Air at 0.1 to 0.8 MPa, with peaks of 1.2 MPa, pushes a piston along a 32 mm bore, and this ring must keep it from passing. Its groove in the piston has a 24 mm floor and is 6 mm wide; the land behind it is 31 mm across. Pressure always comes from the front. Part of the bore's circle is formed by a soft polyurethane belt, which may rise by an estimated 0.15 mm under pressure, and the ring has to follow it. Speed reaches 1 m/s in grease, with dry air. The ring is stretched over the piston's front, 30 mm across, when fitted. With two in each slide, 6,000 are needed a year.

Since pressure comes from one side only, a U-cup fits: air enters between its lips and spreads them, so the contact rises with pressure and friction stays low at 0.1 MPa. Nitrile suits grease and air, and stretches over the piston's front.

The outer lip is 32.8 mm across, drawn 0.4 mm into the bore on each side. That exceeds the belt's 0.15 mm rise, so the lip still touches there. The inner lip presses about 0.3 mm into the groove's floor.

The heel is 31.2 mm across, 0.4 mm clear of the bore on each side, so it does not rub. The 31 mm land behind it backs all but its outer 0.1 mm. The ring is 5.3 mm wide in the 6 mm groove, so air reaches the lips and the rubber has room to swell.

The mould parts on the heel. Any flash then stands away from both sealing edges.

CAD program (CadQuery, mm):

```python
"""Piston seal. A U-cup on its heel at z = 0, stretched into its groove; both lips are drawn into what they press."""

import cadquery as cq

bore_d = 32
seal_groove_d = 24
seal_w = 5.3

inner, outer = seal_groove_d / 2 - 0.04, bore_d / 2
seal = (
    cq.Workplane("XZ")
    .polyline([(inner, 0), (outer - 0.4, 0), (outer - 0.4, 2.5), (outer + 0.4, seal_w - 0.5), (outer - 0.6, seal_w), (outer - 1.7, 2.6),
               (inner + 1.5, 2.6), (inner + 0.7, seal_w), (inner - 0.3, seal_w - 0.3), (inner, 2.5)])
    .close()
    .revolve(360, (0, 0, 0), (0, 1, 0))
)

result = seal
```
